A pallet dispenser raises a stack of pallets on two arms. This part is the lifting carriage's body, to which everything else is fixed. The datum is its middle, with x across and y up.

- Behind it are four rail carriages at (±920, ±100), each with four M6 threads on a 35 mm square.
- In front are four horizontal rails centred at (±725, ±100), each with five M6 screws at 60 mm pitch.
- The arms hang on these rails at x = ±675. Seven pallets, 189 kg in all, rest on them 846 mm in front of the plate's middle.
- A cylinder lifts it at the middle, through a lug that is welded on behind.
- Two lugs that are welded on in front, at (±592, 0), hold the cylinders that spread the arms.
- Twist in this part may lower the stack by 10 mm.
- Indoor use; 20 a year.

The stack hangs far out in front, so twist governs. Each arm brings 94.5 x 9.81 x 0.846 = 780 N m, which the plate carries over the 245 mm from the arm to the nearest rail carriages. At 300 x 16 mm it turns 0.006 rad, and the stack sinks about 5 mm. A 12 mm plate would let it sink about 12 mm and miss the limit. The shear stress is about 32 N/mm².

The plate is 1900 mm long, enough to take the outer screws of the rail carriages. It is laser cut from S235, which also takes the three welded lugs.

Sixteen 6.6 mm holes let screws through into the rail carriages behind. Twenty M6 threads hold the rails in front. All are drilled after welding, because the heat would pull finished holes out of line.

The model, in CadQuery:

```python
"""Carriage plate."""

import cadquery as cq

CLEAR = {3: 3.4, 4: 4.5, 5: 5.5, 6: 6.6, 8: 9, 10: 11, 12: 13.5, 16: 17.5, 20: 22}
BOTH = (-1, 1)
BLOCK_SCREWS = (35, 35)
RAIL_PITCH = 60
UPRIGHT_X = 920
ARM_RAIL = (300, 5)
ARM_RAIL_X = 725
CARRIAGE = (1900, 300, 16)
CARRIAGE_SPAN = 200


def square(across, along, centre=(0, 0)):
    """Four places on a rectangle."""
    x, y = centre
    return [(x + i * across / 2, y + j * along / 2) for i in BOTH for j in BOTH]


def plate(w, h, t, radius=3):
    return (
        cq.Workplane("XY")
        .box(w, h, t, centered=(True, True, False))
        .edges("|Z")
        .fillet(radius)
    )


def rail_holes(rail, centre=(0, 0)):
    x, y = centre
    return [(x + (k - (rail[1] - 1) / 2) * RAIL_PITCH, y) for k in range(rail[1])]


LIFT_BLOCKS = square(2 * UPRIGHT_X, CARRIAGE_SPAN)
ARM_RAILS = square(2 * ARM_RAIL_X, CARRIAGE_SPAN)

result = (
    plate(*CARRIAGE, 8)
    .faces(">Z")
    .workplane(origin=(0, 0, 0))
    .pushPoints([p for place in LIFT_BLOCKS for p in square(*BLOCK_SCREWS, place)])
    .hole(CLEAR[6])
    .faces(">Z")
    .workplane(origin=(0, 0, 0))
    .pushPoints([p for place in ARM_RAILS for p in rail_holes(ARM_RAIL, place)])
    .hole(6)
)
```
